Each propeller motor of a diving drone sits at the front of a tube. Design the piece between tube and motor. Measure z forward from the face where it butts against a fixed stub, 29 mm across.

- The tube is 25 mm outside and ends at z = 48. A 3.2 mm hole crosses it at z = 28.
- The motor's mounting face is at z = 50. It has a spigot 25 across and 1.5 long, and four M3 threads on a 42 mm circle.
- Its fixed body is 52 mm across for the first 9.2 mm, then 68.
- The motor's leads run back through the tube, on both sides of a divider, 6.4 mm thick, that is bonded in its mouth. A 3.4 mm hole in the divider lines up with the tube's, and keeps a bolt's thread off the leads.
- Thrust is 56 N forward, with 1.35 N m of torque.
- The motor runs wet, so water must not stay in front of or behind it.
- It comes off for service with hand tools.
- Sea water; 80 a year.

Tube and motor must share one axis, or the propeller pulls askew. So I turn the sleeve from 6061 bar, with the tube's bore and the motor's seat cut in one chucking, and anodise it against the sea. One 25.1 mm bore takes both the tube and the motor's spigot, with 0.5 mm left between them.

The front is a flange 64 mm across with a cup 9 mm deep round the motor's body. Its floor is 3 mm thick and takes the four screws from behind. Between them, four 11 mm holes drain the cup.

One M3 bolt through sleeve and tube makes it removable. The torque puts 1.35 / 0.025 = 54 N on each side of the tube and the thrust 28 N, together about 61 N, or 12 MPa in the bolt. The wall is 2.95 mm: the far side is tapped, and the near side has a 6 mm spot face for the head.

The model, in CadQuery:

```python
"""Motor sleeve."""

import math
import cadquery as cq

STUB_D = 29
STUB_END = -390
SLEEVE, SLEEVE_STEP, SLEEVE_D, SLEEVE_BLEND, FLANGE_D, FLANGE, FLANGE_CUP = 59, 18, 31, 2.5, 64, 12, (61.5, 9)
SLEEVE_BORE = 25.1
CROSS_BOLT_Y = -418
CROSS_HOLE = 3.2
SPOT_FACE = (6, 1)
MOTOR_PCD = 42
CUP_DRAINS = (48, 11)  # between the motor's screws: circle, diameter

SCREW_HOLE = {3: 3.4, 5: 5.5}


bore, cup, c = SLEEVE_BORE / 2, SLEEVE - FLANGE_CUP[1], 0.5
sleeve = (
    cq.Workplane("XZ")
    .polyline([
        (bore + c, 0),
        (STUB_D / 2, 0),
        (STUB_D / 2, SLEEVE_STEP),
        (SLEEVE_D / 2, SLEEVE_STEP + 1),
        (SLEEVE_D / 2, SLEEVE - FLANGE - 2 * SLEEVE_BLEND),
        (SLEEVE_D / 2 + SLEEVE_BLEND, SLEEVE - FLANGE),
        (FLANGE_D / 2 - 1, SLEEVE - FLANGE),
        (FLANGE_D / 2, SLEEVE - FLANGE + 1),
        (FLANGE_D / 2, SLEEVE),
        (FLANGE_CUP[0] / 2, SLEEVE),
        (FLANGE_CUP[0] / 2, cup),
        (bore, cup),
        (bore, c),
    ])
    .close()
    .revolve(360, (0, 0, 0), (0, 1, 0))
)

top = cq.Workplane("XY", origin=(0, 0, SLEEVE))
pitch = MOTOR_PCD / math.sqrt(2)
motor_bolts = top.rarray(pitch, pitch, 2, 2).circle(SCREW_HOLE[3] / 2).extrude(-FLANGE)
cup_drains = top.polarArray(CUP_DRAINS[0] / 2, 0, 360, 4).circle(CUP_DRAINS[1] / 2).extrude(-FLANGE)
sleeve = sleeve.cut(motor_bolts).cut(cup_drains)

z = STUB_END - CROSS_BOLT_Y
cross = cq.Workplane("XZ", origin=(0, 0, z))
cross_hole = cross.circle(CROSS_HOLE / 2).extrude(-SLEEVE_D)
spot_face = cross.workplane(offset=SPOT_FACE[1] - SLEEVE_D / 2).circle(SPOT_FACE[0] / 2).extrude(-SLEEVE_D)
tapped_hole = cross.circle(3 / 2).extrude(SLEEVE_D)  # M3
sleeve = sleeve.cut(cross_hole).cut(spot_face).cut(tapped_hole)

result = sleeve
```
